A strain wave reducer in a robot's wrist needs a lid that keeps its grease in and coolant out, and that also steadies the far end of its input shaft. Measured outward from the wrist body's flat face, 124 mm across, the lid meets a 100 mm bore 4.2 mm deep with a 1.5 mm O-ring at its bottom, eight M4 threads on a 112 mm circle, the reducer's 85 mm toothed ring, which stands in that bore and ends level with the face, its screw heads within 82 mm diameter that stand 4 mm out, a 25 mm hub that ends at 5 mm, a 608 bearing (22 mm outside) from 7 to 14 mm, and a 10 mm washer and screw head that end at 18.5 mm. The shaft grows as it warms and loads the bearing with less than 100 N; old grease must be able to leave through an M6 port, and 1,500 lids are needed a year.

With so little load, shape decides: a domed lid with a hollow inside, sand cast in A356 without a core, then faced and bored.

A spigot 99.91 mm across and 3 mm high centres the lid in the 100 mm bore and leaves 1.2 mm of depth, which squeezes the 1.5 mm O-ring. The hollow starts 88 mm wide, so it clears the 85 mm ring and the screw heads, and leaves a boss in the middle. The boss is bored 22 mm by 8 mm deep for the 7 mm bearing, which can slide as the shaft grows. A 13 mm pocket behind it clears the end screw.

The M4 heads sit in counterbores over 8 mm of metal, below the rim's surface. Three sunk panels thin the 14 mm roof to 7 mm. The grease port goes through the roof between two of them, where the thread has its full 14 mm.

CAD program (FreeCAD, mm):

```python
"""Bend cover. Z points outward from the spigot's end, so the wrist body's flat face lies at Z = 3."""

import math
import FreeCAD as App
import Part
from FreeCAD import Vector

STOCK = 3  # on machined faces of castings
FIT = 0.03  # comes off a pilot
O_RINGS = {"bend cover": (97, 1.5)}  # bore, cord
RING_R = 62
BEND_COVER_H = 31
BEND_SPIGOT = 3


def polar(r, degrees, x=0, y=0):
    return x + r * math.cos(math.radians(degrees)), y + r * math.sin(math.radians(degrees))


def bolt_circle(d, count, start=0):
    return [polar(d / 2, start + 360 * k / count) for k in range(count)]


def grown(outline, by):
    return [(x, y, r + by) for x, y, r in outline]


def arcs_of(outline):
    """Start, middle and end of each arc of an outline."""
    ways = [math.degrees(math.atan2(b[1] - a[1], b[0] - a[0])) for a, b in zip(outline, outline[1:] + outline[:1])]
    arcs = []
    for (x, y, r), come, go in zip(outline, ways[-1:] + ways[:-1], ways):
        swept = (go - come) % 360
        arcs.append([polar(r, come - 90 + swept * k / 2, x, y) for k in range(3)])
    return arcs


def sketch(outline, z):
    arcs = [[Vector(x, y, z) for x, y in arc] for arc in arcs_of(outline)]
    edges = []
    for arc, after in zip(arcs, arcs[1:] + arcs[:1]):
        edges += [Part.Arc(*arc).toShape(), Part.LineSegment(arc[2], after[0]).toShape()]
    return Part.Wire(edges)


def spun(corners):
    """A round body from its corners (diameter, z)."""
    points = [Vector(d / 2, 0, z) for d, z in corners]
    section = Part.Face(Part.makePolygon(points + points[:1]))
    return section.revolve(Vector(0, 0, 0), Vector(0, 0, 1), 360)


def slab(r, z, up, edge, draft):
    """A round cast body that is drawn upward from the parting plane; edge rounds its top."""
    block = Part.makeCone(r, r - up * math.tan(math.radians(draft)), up, Vector(0, 0, z))
    return block.makeFillet(edge, [e for e in block.Edges if e.CenterOfMass.z > z + up - 0.1])


def sunk_panel(outline, z, down, under, draft):
    """What a sunk panel takes away; under rounds its floor."""
    floor = sketch(grown(outline, -down * math.tan(math.radians(draft))), z - down)
    block = Part.makeLoft([floor, sketch(outline, z)], True, True)
    return block.makeFillet(under, [e for e in block.Edges if e.BoundBox.ZMax < z - down + 0.1])


def drilled(d, x, y, z, depth):
    """A hole from z downward."""
    return Part.makeCylinder(d / 2, depth, Vector(x, y, z - depth))


BEND_COVER_HOLES = bolt_circle(112, 8, 22.5)
COVER_PILOT_D = O_RINGS["bend cover"][0] + 2 * O_RINGS["bend cover"][1]
SPIGOT_D = COVER_PILOT_D - 3 * FIT
BOSS_Z = BEND_SPIGOT + 7
BEND_COVER_CUTS = {
    "spigot end": [Part.makeCylinder(RING_R + 3, STOCK, Vector(0, 0, -STOCK))],
    "spigot": [spun([(SPIGOT_D, BEND_SPIGOT), (2 * RING_R + 12, BEND_SPIGOT), (2 * RING_R + 12, 0), (SPIGOT_D - 0.6, 0), (SPIGOT_D, 0.3)])],
    "boss face": [Part.makeCylinder(20, STOCK + 1, Vector(0, 0, BOSS_Z - STOCK - 1))],
    "bearing seat": [spun([(0, BOSS_Z), (23, BOSS_Z), (22, BOSS_Z + 0.5), (22, BOSS_Z + 8), (0, BOSS_Z + 8)])],  # the bearing floats in it
    "end screw room": [Part.makeCylinder(6.5, 5, Vector(0, 0, BEND_SPIGOT + 15))],
    "screw holes": [drilled(d, x, y, BEND_COVER_H, depth) for x, y in BEND_COVER_HOLES
                    for d, depth in ((9, BEND_COVER_H - BEND_SPIGOT - 8), (4.5, BEND_COVER_H - BEND_SPIGOT))],
    "grease outlet": [drilled(6, *polar(32, 255), BEND_COVER_H, 14)],
}


def bend_cover_form():
    form = slab(RING_R, -STOCK, 16 + STOCK, edge=3, draft=2)
    form = form.fuse(slab(RING_R - 7, -STOCK, BEND_COVER_H + STOCK, edge=5, draft=4)).removeSplitter()
    form = form.cut(spun([(0, -STOCK), (88, -STOCK), (86, 13), (78, 17), (40, 17), (34, 7), (0, 7)]))
    for angle in (0, 120, 240):  # three sunk panels
        panel = [(*polar(25, angle + 75), 7), (*polar(36, angle + 60), 7), (*polar(36, angle + 90), 7)]
        form = form.cut(sunk_panel(panel, BEND_COVER_H, 7, under=3, draft=10))
    return form


cover = bend_cover_form()
for cutters in BEND_COVER_CUTS.values():
    for cutter in cutters:
        cover = cover.cut(cutter)

result = cover.removeSplitter()
Part.show(result)
```
